Two identical upright plates, 600 a year, carry the tilting polar axis of an outdoor telescope mount on its base. Measured from the 10 mm pivot (x forward, z up), each takes an 8 mm trunnion pin, 8 mm long, at x −20, z −23 and an M5 azimuth thumb screw that drives through it at x −15, z −50.5, and it stands on the base's flat top at z −61, free from x −22 to 85, while a flange whose face is 30 mm from the pivot swings past between level and vertical, its lower edge, chamfered 0.5 mm, at z −38.7 where it passes the plate when level. The pin brings 870 N along the latitude screw, a lock ring of 30 to 40 mm diameter presses on the inner face with 2.5 kN, and a telescope out to one side lifts the plate at the pivot with 470 N.

The flange decides the outline: a hollow of 5 mm radius at x 30 gives it room down to level, and a low toe runs forward below it to x 60. A 20 mm head radius reaches the lock ring's edge.

I mill it to 8 mm from 6061-T6 plate. The trunnion pin then bears with 870 / (8 × 8) = 13.6 MPa, and the M5 screw has ten turns of thread. In the foot, 8 mm leaves 2 mm of metal on each side of three M4 threads and two 4 mm dowel holes. The dowels are 66 mm apart and keep the two plates' bores in line. Tipping about the toe, the 470 N lift puts about 270 N on the rearmost M4.

Six 8.5 mm holes round the pivot cut slightly into the ring's seat; two more sit above the foot. The profile and cross holes are cut in one set-up, so the pivot and trunnion bores keep their distance.

The part in FreeCAD (millimetres):

```python
"""Cheek."""

import math

import FreeCAD as App
import Part
from FreeCAD import Vector

PIVOT_Z = 75
PITCH = {2: 0.4, 3: 0.5, 4: 0.7, 5: 0.8, 6: 1, 8: 1.25, 12: 1.75}
TAP_DRILL = {2: 1.6, 3: 2.5, 4: 3.3, 5: 4.2, 6: 5, 8: 6.8, 12: 10.2}
PILOT_PLAY = 0.03
BASE_TOP = 14
CHEEK_T = 8
CHEEK_R = 20
CHEEK_HEEL, CHEEK_TOE, CHEEK_BULGE_R, CHEEK_FILLET = -20, 60, 10, 5
CHEEK_KNEE, CHEEK_LOW = (30, -33.5), -50.5  # centre of the hollow; height of the low holes
RING_R, RING_HOLES, RING_HOLE_D = 13, 6, 8.5
FOOT_HOLES, AZIMUTH_X = (5, 45), -15
CHEEK_SCREWS = (-5, 15, 35)
CHEEK_THREAD = 11
CHEEK_DOWELS = (-13, 53)
CHEEK_DOWEL_D = 4
CHEEK_DOWEL_HOLE = 6
PIVOT_D = 10
TRUNNION_AT = (-20, -23)
TRUNNION_PIN = 8
CHEEK_FOOT = BASE_TOP - PIVOT_Z


def wrap_discs(*discs):
    """An outline drawn in the XZ plane round discs (x, z, r); r = 0 is a corner, r < 0 a hollow."""
    following = discs[1:] + discs[:1]
    runs = []
    for (x0, z0, r0), (x1, z1, r1) in zip(discs, following):
        a = math.atan2(z1 - z0, x1 - x0) - math.acos((r0 - r1) / math.hypot(x1 - x0, z1 - z0))
        runs.append((Vector(x0 + r0 * math.cos(a), 0, z0 + r0 * math.sin(a)),
                     Vector(x1 + r1 * math.cos(a), 0, z1 + r1 * math.sin(a))))
    edges = []
    for (start, end), (onward, _), (x, z, r) in zip(runs, runs[1:] + runs[:1], following):
        edges.append(Part.LineSegment(start, end).toShape())
        if (onward - end).Length > 1e-6:
            centre = Vector(x, 0, z)
            outward = (end + onward) * 0.5 - centre
            outward.normalize()
            edges.append(Part.Arc(end, centre + outward * abs(r), onward).toShape())
    return Part.Face(Part.Wire(edges))


def cross_hole(x, z, d):
    """A hole through the cheek's thickness."""
    return Part.makeCylinder(d / 2, 2 * CHEEK_T, Vector(x, -CHEEK_T, z), Vector(0, 1, 0))


def tap(x, size, depth):
    """A blind thread up from the foot, with the tap drill's run-on."""
    return [sink(x, size, depth), sink(x, TAP_DRILL[size], depth + 2 * PITCH[size])]


def sink(x, d, depth):
    """A flat-bottomed hole up from the foot."""
    return Part.makeCylinder(d / 2, depth, Vector(x, 0, CHEEK_FOOT))


outline = wrap_discs((CHEEK_HEEL, CHEEK_FOOT, 0), (CHEEK_TOE, CHEEK_FOOT, 0), (CHEEK_TOE - CHEEK_FILLET, CHEEK_LOW, CHEEK_FILLET),
                     (*CHEEK_KNEE, -CHEEK_FILLET), (0, 0, CHEEK_R), (*TRUNNION_AT, CHEEK_BULGE_R))
outline.translate(Vector(0, -CHEEK_T / 2, 0))
cheek = outline.extrude(Vector(0, CHEEK_T, 0))

holes = [cross_hole(0, 0, PIVOT_D)]
for i in range(RING_HOLES):
    a = 2 * math.pi * i / RING_HOLES
    holes.append(cross_hole(RING_R * math.cos(a), RING_R * math.sin(a), RING_HOLE_D))
for x in FOOT_HOLES:
    holes.append(cross_hole(x, CHEEK_LOW, RING_HOLE_D))
holes.append(cross_hole(*TRUNNION_AT, TRUNNION_PIN))
holes.append(cross_hole(AZIMUTH_X, CHEEK_LOW, 5))
for x in CHEEK_SCREWS:
    holes += tap(x, 4, CHEEK_THREAD)
for x in CHEEK_DOWELS:
    holes.append(sink(x, CHEEK_DOWEL_D + PILOT_PLAY, CHEEK_DOWEL_HOLE))

for hole in holes:
    cheek = cheek.cut(hole)

result = cheek.removeSplitter()
Part.show(result)
```
